The top of a survey boat's short mast needs a level piece to carry its instruments; 150 a year, outdoors at sea.

Origin on the mast's axis, x aft, y sideways. Below, two uprights end in flat edges 28 x 6 mm at y ±31, each with M3 threads at x ±7. Above sits a round socket, 66 mm across, for the weather station, with M4 threads at x ±10, y ±22 and a 20 mm cable hole in the middle. It must sit flat. A radar, 22 mm deep and 70 mm wide, stands at x -44.5, held by M3 screws from below at x -39, y ±8. Its 6 mm lead leaves downwards at x -44.5, y 28, with a plug already fitted. A camera hangs under the same two screws.

Someone will shove the weather station with 100 N, 257 mm above this piece.

Everything here bolts to one plane, so a flat plate will do: 5 mm 5052, laser-cut and anodised, 100 x 76 mm with 16 mm corners. It reaches 62 mm forward, beyond the radar's face, and 38 mm aft.

The shove makes 100 N x 257 mm = 26 N m. Sideways, that puts about 580 N on each row of socket screws, 9 mm inboard of the uprights. If only the 28 mm over an upright carried it, less the screw holes, 3 mm sheet would see 200 MPa, just past its yield of 193.

A forward shove is worse. The rows are only 20 mm apart that way, so each takes about 1,290 N, or 640 N a screw. With half of the 28 mm to each screw, less its hole, 3 mm sheet would see 440 MPa, over twice its yield, and I can't count on the sheet alongside to make up that much. So the plate is 5 mm thick. Each half then has a section modulus of 38 mm³, and sees 640 N x 9 mm / 38 mm³ = 150 MPa. Sideways, the two halves share 580 N and see 70 MPa.

The thicker plate takes 2 mm from every screw's grip. The socket's M4 x 12 and the uprights' M3 x 10 keep 7 and 5 mm in the aluminium, which is enough. The radar's must go from M3 x 14 to M3 x 16, which I ask of its designer.

The M3 holes over the uprights are countersunk, so the socket sits flat across the screw heads. A 20 mm hole passes the station's cable. For the radar's lead I cut a 7 mm slot open to the edge, because a plug would not go through a hole that size.

The part in CadQuery (millimetres):

```python
"""Platform."""

import cadquery as cq

PLATE_T = 5  # a forward shove on the weather station would bend 3 mm
CLEAR = {3: 3.4, 4: 4.5, 5: 5.5, 6: 6.6, 8: 9, 12: 12.2, 16: 16.25}  # clearance holes
SUNK = {3: 6.72, 4: 8.96}  # ISO 10642 heads
UPRIGHT_T = 6
UPRIGHT_SCREW_X = 7
FOOT_W = 56
PLATFORM_FRONT, PLATFORM_BACK, PLATFORM_W, PLATFORM_R, PLATFORM_HOLE = 62, 38, 76, 16, 20
COLLAR_SCREWS = (20, 44)  # close to the uprights, so that the platform is not bent between them
RADAR_X = -44.5
RADAR_LEAD_Y = 28
RADAR_BOOT = (6, 4)  # strain relief of its lead
CAMERA_X = -39
CAMERA_SCREW_Y = 8
SIDES = (-1, 1)


def corners(dx, dy, x=0, y=0):
    return [(x + i * dx / 2, y + j * dy / 2) for i in SIDES for j in SIDES]


UPRIGHT_Y = FOOT_W / 2 + UPRIGHT_T / 2
UPRIGHT_SCREWS = corners(2 * UPRIGHT_SCREW_X, 2 * UPRIGHT_Y)
CAMERA_SCREWS = [(CAMERA_X, s * CAMERA_SCREW_Y) for s in SIDES]


def sunk_holes(part, points, size):
    """Countersunk holes for ISO 10642 screws, in the top of the piece."""
    top = part.faces(">Z").workplane(origin=(0, 0, 0))
    return top.pushPoints(points).cskHole(CLEAR[size], SUNK[size], 90)


platform = (
    cq.Workplane("XY")
    .moveTo((PLATFORM_BACK - PLATFORM_FRONT) / 2, 0)
    .rect(PLATFORM_FRONT + PLATFORM_BACK, PLATFORM_W)
    .extrude(PLATE_T)
    .edges("|Z")
    .fillet(PLATFORM_R)
)
platform = platform.faces(">Z").workplane(origin=(0, 0, 0)).hole(PLATFORM_HOLE)
platform = platform.pushPoints(corners(*COLLAR_SCREWS)).hole(CLEAR[4])
platform = platform.pushPoints(CAMERA_SCREWS).hole(CLEAR[3])

# an open slot, since the radar's lead ends in a plug
slot_w = RADAR_BOOT[0] + 1
platform = platform.cut(
    cq.Workplane("XY")
    .pushPoints([(RADAR_X, PLATFORM_W / 2)])
    .slot2D(PLATFORM_W - 2 * RADAR_LEAD_Y + slot_w, slot_w, 90)
    .extrude(PLATE_T)
)
platform = sunk_holes(platform, UPRIGHT_SCREWS, 3)

result = platform
```
